- Holds the front end of a coping saw's blade, and lets the user turn it to any angle by finger.
- Datum: the outer face and axis of the frame's front eye. The eye is a 7.4 mm hole in a 2.8 mm steel plate.
- Blade: 3 × 0.5 mm, reaching 2 mm past a cross pin 1 mm thick and 5 mm long. The pin sits 8 mm inboard of the datum face and 1.5 mm off the axis, toward the teeth.
- The frame's leg rises from the eye. From 17 mm off the axis it swells to 2.1 mm proud of the datum face.
- Lasting pull: 110 N, up to 145 N on some saws.
- It must hold its angle under that pull, show the angle at a glance, and stay in the eye when the blade is out.
- Damp hands and sawdust; cheap; 100,000 a year.

Head, shank, pointer and pin seat in one cheap piece suggest a zinc die casting, nickel plated over copper. The die parts in the lever's plane.

A 12 mm domed head bears on the eye's face, and its friction holds the angle. The 7 mm shank turns with 0.4 mm of play. The lever reaches 23.5 mm and starts 3.2 mm outboard, so it clears the leg by over 1 mm.

The pin's notch leans 20 degrees, so the pull draws the pin in. It must go back 0.7 mm to come out. The 0.65 mm blade slot is too thin to cast and is sawn.

At the notch about 24 mm² of zinc is left. A pull of 145 N gives 6 MPa direct and 25 MPa in bending. The clip's groove, which the blade slot runs into, leaves only 18.5 mm², but nearer the line of pull: 8 MPa direct and 22 MPa in bending. Either way the sum is about 30 MPa, below the 50 MPa or so where zinc creeps.

A groove 5 mm across, 3.1 mm from the face, takes a standard E-clip. A 3 mm cored hole takes bulk out of the head, along the die's pull.

The model, in CadQuery:

```python
"""Front holder."""

import math

import cadquery as cq

BLADE_Y = -1.5  # its middle line, off the swivel's axis
PIN_D = 1
HEAD_D, HEAD_RIM = 12, 1
FRONT_PIN = 8
NOSE_D, NOSE_END, NOSE_EDGE = 7, 4, 0.5  # the nose ends NOSE_END past the pin
LEVER_T, LEVER_EDGE, LEVER_REACH, LEVER_TIP = 3, 0.6, 23.5, 5
FRONT_LEVER_GAP = 3.2
FRONT_LEVER_ROOT = 8.8
FRONT_LEVER_HEEL = 7
NOTCH_R, NOTCH_LEAN, NOTCH_HOOK = 0.6, 20, 0.7  # a pin is pushed back by NOTCH_HOOK to leave its notch
SLOT_W, SLOT_TOP, SLOT_R = 0.65, 0.8, 6  # sawn to take the standard blade
CLIP_T = 0.7
CLIP_GROOVE_D = 5
CLIP_X, CLIP_GROOVE_W = 3.1, CLIP_T + 0.1  # with room for the plating
CORE_D, CORE_FLOOR = 3, (-2.5, 0, 2.5)  # hole cored into the front head from below
DRAFT, ROOT_R = 3, 0.3
FRONT_SEAT = (FRONT_PIN, 0, 0)


def half_ball():
    """A holder's head, behind x = 0."""
    r = HEAD_D / 2
    middle = r * math.sqrt(0.5)
    return (
        cq.Workplane()
        .moveTo(-HEAD_RIM - r, 0)
        .threePointArc((-HEAD_RIM - middle, middle), (-HEAD_RIM, r))
        .lineTo(0, r)
        .lineTo(0, 0)
        .close()
        .revolve(360, (0, 0, 0), (1, 0, 0))
    )


def nose(length):
    """A holder's round nose, from x = 0."""
    return cq.Workplane("YZ").circle(NOSE_D / 2).extrude(length).faces(">X").edges().fillet(NOSE_EDGE)


def lever(outline):
    return (
        cq.Workplane(origin=(0, 0, -LEVER_T / 2))
        .placeSketch(outline)
        .extrude(LEVER_T)
        .faces("|Z")
        .edges()
        .fillet(LEVER_EDGE)
    )


def notch():
    """Seat of a pin at x = 0. It leans, so that a pull toward +X draws the pin in."""
    x, y = PIN_D / 2 - NOTCH_R, BLADE_Y + NOTCH_R
    lean = math.radians(NOTCH_LEAN)
    dx, dy = NOTCH_R * math.cos(lean), NOTCH_R * math.sin(lean)
    seat = (x + dx, BLADE_Y - dy)
    heel = (x - 2 * NOTCH_HOOK - dx, BLADE_Y + dy)
    mouth = (-math.sin(lean) * NOSE_D / 2, -math.cos(lean) * NOSE_D / 2)
    return (
        cq.Workplane()
        .moveTo(x, y)
        .hLine(-2 * NOTCH_HOOK)
        .tangentArcPoint(heel, relative=False)
        .line(*mouth)
        .lineTo(seat[0] + mouth[0], seat[1] + mouth[1])
        .lineTo(*seat)
        .tangentArcPoint((x, y), relative=False)
        .close()
        .extrude(HEAD_D / 2, taper=-DRAFT)
        .mirror("XY", union=True)
    )


def core_pin():
    """Reaches up from below to its origin, and takes the bulk out of a casting."""
    foot_r = CORE_D / 2 + HEAD_D * math.tan(math.radians(DRAFT))
    pin = cq.Solid.makeCone(CORE_D / 2, foot_r, HEAD_D, cq.Vector(0, 0, 0), cq.Vector(0, 0, -1))
    return cq.Workplane(obj=pin).faces(">Z").edges().fillet(NOSE_EDGE)


def front_casting():
    inner, heel = -FRONT_LEVER_GAP, ROOT_R - HEAD_D / 2
    outline = (
        cq.Sketch()
        .polygon([(-HEAD_RIM, heel), (-HEAD_RIM, 0), (inner, 0), (inner, LEVER_REACH),
                  (inner - LEVER_TIP, LEVER_REACH), (inner - FRONT_LEVER_ROOT, heel), (-HEAD_RIM, heel)])
        .vertices("<X")
        .fillet(FRONT_LEVER_HEEL)
        .reset()
        .vertices(">Y")
        .fillet(LEVER_TIP / 2)
        .reset()
    )
    clip_groove = (
        cq.Workplane("YZ", origin=(CLIP_X, 0, 0))
        .circle(NOSE_D)
        .circle(CLIP_GROOVE_D / 2)
        .extrude(CLIP_GROOVE_W)
    )
    return (
        half_ball()
        .union(nose(FRONT_PIN + NOSE_END))
        .edges("%CIRCLE")
        .filter(lambda e: e.radius() < HEAD_D / 2 - ROOT_R)
        .edges("<X")
        .fillet(ROOT_R)
        .union(lever(outline))
        .cut(notch().translate(FRONT_SEAT))
        .cut(core_pin().translate(CORE_FLOOR))
        .cut(clip_groove)
    )


casting = front_casting()

slot = (
    cq.Workplane(origin=FRONT_SEAT)
    .workplane(offset=-SLOT_W / 2)
    .center(NOSE_END, SLOT_TOP - SLOT_R)
    .slot2D(2 * (NOSE_END + SLOT_R), 2 * SLOT_R)
    .extrude(SLOT_W)
)

result = casting.cut(slot)
```
